- Protects the bolt heads on the cover of a flameproof switchgear box from falling rock, and keeps open-ended spanners off them. A socket must still fit.
- Datum: centre of the lower left bolt.
- Bolts: 22 of M12, heads 18 mm across flats and 7.5 mm high. Seven stand evenly from 0 to 566 mm along the bottom and again at 427.3 mm up; four more stand evenly between them on each side.
- The cover's edge lies 26 mm outside the bolts at the sides, 17 mm below and 22 mm above.
- A rating plate, 116 × 90 mm, is centred at (283, 174) and must stay readable.
- 30 machines a year, one each.

One frame is quicker to fit than 22 separate collars. It is laser cut from 9.53 mm S355 plate and welded to the cover. That thickness stands 2 mm above the 7.5 mm heads, so a stone strikes the frame first.

Each bolt gets a 30 mm hole, which admits a socket for 18 mm flats. At the bottom the frame ends 10 mm outside the bolt centres, so the seven holes there break through the rim and become notches. Their mouths are 2 × √(15² − 10²) = 22 mm wide: dirt and water fall out of them, and the head of an open spanner can't get in.

At the sides and the top the frame reaches 19 mm outside the bolt centres, which shuts the holes there with 4 mm of steel and stays within the cover's edge. If it ended at 10 mm there too, the notches along the top would open upward, to the falling rock, and the mouths at the four corners would be 30 mm wide: the line across each would pass 0.8 mm behind the bolt's centre, so half the head would stand bare, and an open spanner could grip it. The 3 mm of cover left above the frame are too narrow for a fillet weld, so the frame is welded round its opening.

Inward the frame reaches 32 mm from the bolt centres, which leaves 17 mm of steel behind each hole. The opening inside is 502 × 363 mm with 20 mm corners; it saves weight on a cover that is lifted by hand and leaves the rating plate free.

The part in CadQuery (millimetres):

```python
"""Lid shroud. The lower left bolt stands at (-888, 730.7); z = 0 lies on the cover, and z points away from it."""

import cadquery as cq

T10 = 9.53
T12 = 12.7
HULL_TOP = 700
BOX_X = (-900, -310)
BOX_HIGH = 470
# How far the frame reaches outside the bolts at the sides and the top, below them, and inside them; the room for a socket
SHROUD_OUT, SHROUD_LOW, SHROUD_IN, SHROUD_ROOM = 19, 10, 32, 30


def panel(x0, x1, y0, y1):
    return cq.Workplane("XY").moveTo((x0 + x1) / 2, (y0 + y1) / 2).rect(x1 - x0, y1 - y0).extrude(T10)


def window(x0, x1, y0, y1, r=10):
    return panel(x0, x1, y0, y1).edges("|Z").fillet(r)


def holes(d, *points):
    return cq.Workplane("XY").pushPoints(points).circle(d / 2).extrude(T10)


BOX_LOW = HULL_TOP + T12
BOX_TOP = HULL_TOP + BOX_HIGH
LID_BOLTS = ([(BOX_X[0] + 12 + (BOX_X[1] - BOX_X[0] - 24) * k / 6, z) for k in range(7) for z in (BOX_LOW + 18, BOX_TOP - 12)]
             + [(x, BOX_LOW + 18 + (BOX_TOP - BOX_LOW - 30) * k / 5) for k in range(1, 5) for x in (BOX_X[0] + 12, BOX_X[1] - 12)])


def shroud(bolts):
    """A frame welded on a cover, whose holes keep blows and open spanners off the bolts' heads; only the lowest row opens, downward."""
    (x0, x1), (y0, y1) = ((min(row), max(row)) for row in zip(*bolts))
    return (
        panel(x0 - SHROUD_OUT, x1 + SHROUD_OUT, y0 - SHROUD_LOW, y1 + SHROUD_OUT)
        .cut(window(x0 + SHROUD_IN, x1 - SHROUD_IN, y0 + SHROUD_IN, y1 - SHROUD_IN, 20))
        .cut(holes(SHROUD_ROOM, *bolts))
    )


result = shroud(LID_BOLTS)
```
